- Carries about two dozen leads and air tubes, 4 to 6 mm thick, under the deck of a sewing and laser cell, from the electrics compartment to the left side.
- Datum: X from the machine's left face, Y from its front, Z from the floor.
- Hangs from two steel cross tubes, 50 wide, centred at X 150 and X 765, undersides at Z 570.
- Passes through a 2 mm wall at X 1,114 to 1,116. The opening runs from Y 480 to 630 and from Z 525 to the wall's top edge at 569.
- Leads come in through the wall's opening and leave upward through a port at X 205 to 295, Y 460 to 680.
- Load: the leads, under 3 kg. Dry, some lint.
- Five a year.

Two dozen leads, most of them 4 mm thick, need about 105 mm side by side. A U-channel 142 wide outside gives 138 inside and keeps 4 mm from each side of the wall opening.

It is 2 mm DC01 sheet, laser cut and bent twice. The sides are 36 high, and their top edges weld straight to the undersides of the cross tubes, so there are no flanges or brackets. The top stays open between the tubes, for laying leads in and leading them up to the port.

The channel is 988 long, from X 130 to X 1,118. The left end lies under the first tube. The right end stands 2 mm past the wall, so that no lead rests on the wall's cut edge. The leads bear on the tray's own cut end instead, and bare 2 mm sheet would chafe them. That end therefore gets push-on edge trim for 2 mm sheet: 134 long on the floor, from bend to bend, and 30 long on each side, where a lead can lean. The trim is ordered with the tray and set after coating, before any lead is laid; in the wall's opening it has 9 mm of room under the tray and 4 mm beside it. The tray is powder coated after welding, together with the frame.

The part in FreeCAD (millimetres):

```python
"""Trunk tray. X runs from the machine's left face. Y = 0 is the tray's middle, at the machine's Y 555, and Z = 0 is its underside, at the machine's Z 534."""

import FreeCAD as App
import Part
from FreeCAD import Vector

RAIL_H = 60
SILL_Z = 630
SHEET = 2
UNDER_SILL = SILL_Z - RAIL_H
DECK_BEARERS = (150, 765, 1135, 1750)
WALL_X = 1114
TRUNK_W = 142
TRUNK_Z = 540


def folded(width, height, x0, x1, t=SHEET, r=SHEET):
    """Sheet with square bends of inside radius r, folded up into a channel. Width and height are over the metal."""
    blocks = []
    for inset, radius in ((0, r + t), (t, r)):
        block = Part.makeBox(x1 - x0, width - 2 * inset, height - inset, Vector(x0, inset - width / 2, inset))
        bends = [e for e in block.Edges if abs(e.CenterOfMass.z - inset) < 1e-6 and abs(e.Vertexes[0].X - e.Vertexes[-1].X) > 1e-6]
        blocks.append(block.makeFillet(radius, bends))
    outside, inside = blocks
    return outside.cut(inside)


height = UNDER_SILL - TRUNK_Z + 6

result = folded(TRUNK_W, height, DECK_BEARERS[0] - 20, WALL_X + 4)  # its right end gets push-on edge trim after coating
Part.show(result)
```
